Behind the grip opening of a child's robot something must close off the electronics and give the fingers a smooth hollow.

Requirements, in mm from the floor and the body axis, rear at -y:

- Opening in the rear shell: rounded triangle, 64 x 39, x ±32, z 120.7 to 159.7, cut 2.2 larger. A collar on the back panel, 1.7 thick, lines it down to that triangle and ends 0.1 short of the shell's inside. The shell's outside is a 140 cylinder up to z 135.5 and a half ball above; its inside lies 3.8 deeper.
- At least 30 of depth for fingers, measured from the skin.
- The frame's deck ends at y -35 between z 142 and 149; don't touch it.
- The shell offers two screw tubes, 7.7 across at their ends, that face forward at (±38, -50, 117.8), for 2.2 thread-forming screws.
- Fingers may press on it with the robot's weight, 16 N.
- Dry indoor use.
- 20,000 a year.

Depth is squeezed between the skin at y −70 and the deck at y −35. A piece of a ball uses that space well, has no corners for dirt and is stiff for its wall. I take 37 mm inside radius about a centre at y −74.5, z 138. That gives 32.5 mm of depth. With a 2 mm wall the back comes to y −35.5, and it passes the deck's edge with about 0.8 mm.

The rim is cut to the shell's inner shape with 0.05 mm of play. Its inside is about 65 mm wide there, just enough to surround the grip's outline.

Two radial ribs, 2 mm thick, reach from the bowl to the shell's screw tubes and carry small bosses with 1.65 mm pilots. Round each tube the rib is cut away to 8.3 mm. Bowl, ribs and pilots all lie along one direction, so the cup is a plain ABS moulding without slides.

The part in OpenSCAD (millimetres):

```openscad
// Grip cup.

$fn = 96;
eps = 0.01;

DRAFT = 0.6;  // degrees, on ribs, bosses and wells
SLOPE = tan(DRAFT);
// thread-forming screws for plastics
SMALL_PILOT = 1.75;
SMALL_BOSS = 4.6;
SMALL_WELL = 4.7;
TORSO_R = 70;
DOME_Z = 135.5;
CREASE_Z = 43.5;
RECESS = 1.8;
LINED = RECESS + 2;  // the shell's inside behind a panel
CUP_AT = [0, -74.5, 138];
CUP_R = 37;
CUP_EAR = 43;
CUP_EAR_ANGLE = -28;
CUP_EAR_Y = -50;

// A drafted rib: it has these sizes at its top, and grows toward its foot.
module pad(x0, x1, y0, y1, z0, z1) {
    w = x1 - x0;
    h = y1 - y0;
    g = SLOPE * (z1 - z0);
    translate([(x0 + x1) / 2, (y0 + y1) / 2, z0])
        linear_extrude(height = z1 - z0, scale = [w / (w + 2 * g), h / (h + 2 * g)])
            square([w + 2 * g, h + 2 * g], center = true);
}

// A drafted pin or hole, d across at its tip, going down from the origin.
module peg(d, length) {
    translate([0, 0, -length])
        cylinder(h = length, r1 = d / 2 + SLOPE * length, r2 = d / 2);
}

// Drum and dome, less inset all round.
module torso(inset = 0) {
    r = TORSO_R - inset;
    rotate_extrude($fn = 180)
        polygon(concat(
            [[0, CREASE_Z], [r, CREASE_Z]],
            [for (a = [0:2:90]) [r * cos(a), DOME_Z + r * sin(a)]]
        ));
}

module both_sides() {
    children();
    mirror([1, 0, 0]) children();
}

// The cup's own frame, with z along the torso's y.
module at_cup() {
    translate(CUP_AT) rotate([-90, 0, 0]) children();
}

module at_ears() {
    both_sides()
        translate([CUP_EAR * cos(CUP_EAR_ANGLE), CUP_EAR_Y, CUP_AT[2] + CUP_EAR * sin(CUP_EAR_ANGLE)])
            rotate([-90, 0, 0]) children();
}

module ears() {
    difference() {
        union() {
            at_cup() sphere(CUP_R + 2, $fn = 120);
            both_sides() at_cup() rotate(-CUP_EAR_ANGLE)
                pad(20, CUP_EAR, -1, 1, 5, CUP_EAR_Y + 7 - CUP_AT[1]);
        }
        at_ears() peg(SMALL_WELL + 3.6, 20);
    }
    at_ears() cylinder(h = 7.5, r1 = SMALL_BOSS / 2 + 0.2, r2 = SMALL_BOSS / 2);
}

module cup() {
    intersection() {
        difference() {
            ears();
            at_ears() translate([0, 0, 6.5]) peg(SMALL_PILOT - 0.1, 7);
            at_cup() sphere(CUP_R, $fn = 120);
            translate([-20, -80, 0]) cube([40, 80, CUP_AT[2] - CUP_R - 0.8]);
        }
        torso(LINED + 0.05);
    }
}

cup();
```
